Both ends of an open HTD 3M belt, 9 mm wide and 1.18 mm thick from tooth land to back, are joined to a vertical slide by this piece, with a flat cap clamped over them. From the belt's middle line on its tooth land, the slide's face is 20.15 mm to one side, with two M4 screws 12 mm apart along the belt and 7 mm inside the loop; a fixed column is 7.85 mm to the other side, and the returning strand leaves 21 mm inside the loop. The belt pulls up to 52 N, solvent vapour is present, and 200 are made yearly.

Smooth clamping would rely on friction, so the belt's own teeth carry the pull. Twelve grooves at 3 mm pitch take six teeth of each end: 52/6 is under 9 N a tooth. They are 1.8 mm wide and 1.3 mm deep, a little more than the tooth, and open on one side for the cutter.

The block is milled from 6061-T6, 36 mm long and 12 mm thick, which leaves 9 mm to the returning strand. On the column's side it ends 5.5 mm from the belt's middle, so over 2 mm stay clear.

Beside the belt a heel stands 1.1 mm above the grooved face. The belt is 1.18 mm thick there, so the cap squeezes it by 0.08 mm and then rests on the heel. Two M3 threads for the cap lie in that heel, 26 mm apart.

The M4 threads run 12 mm into the side face, between the M3 ones and clear of them.

The part in CadQuery (millimetres):

```python
"""Lift belt anchor."""

import cadquery as cq

HTD3 = dict(pitch=3, width=9, groove=(1.8, 1.3), reach=20.15, anchor=36, heel=1.1, screw_y=10)  # lift belt drive
ANCHOR_T, ANCHOR_SCREWS, ANCHOR_HOLE = 12, 12, 12

belt = HTD3

edge, (wide, deep) = belt["width"] / 2 + 0.5, belt["groove"]
count = belt["anchor"] // belt["pitch"]
cap_screws = [(x * (belt["anchor"] - 10) / 2, belt["screw_y"]) for x in (-1, 1)]

body = cq.Workplane("XY", origin=(0, -edge - 0.5, -ANCHOR_T)).box(
    belt["anchor"], belt["reach"] + edge + 0.5, ANCHOR_T, centered=(True, False, False)
)
heel = cq.Workplane("XY", origin=(0, edge, 0)).box(
    belt["anchor"], belt["reach"] - edge, belt["heel"], centered=(True, False, False)
)
grooves = (
    cq.Workplane("XY", origin=(0, -2, -deep))
    .rarray(belt["pitch"], 1, count, 1)
    .slot2D(2 * edge + 4 + wide, wide, 90)
    .extrude(deep + belt["heel"])
)

anchor = (
    body.union(heel)
    .cut(grooves)
    .copyWorkplane(cq.Workplane("XY", origin=(0, 0, belt["heel"])))
    .pushPoints(cap_screws)
    .hole(3)
    .copyWorkplane(cq.Workplane("XZ", origin=(0, belt["reach"], 0)))
    .pushPoints([(x * ANCHOR_SCREWS / 2, -ANCHOR_T / 2 - 1) for x in (-1, 1)])
    .circle(4 / 2)
    .cutBlind(ANCHOR_HOLE)
)

result = anchor
```
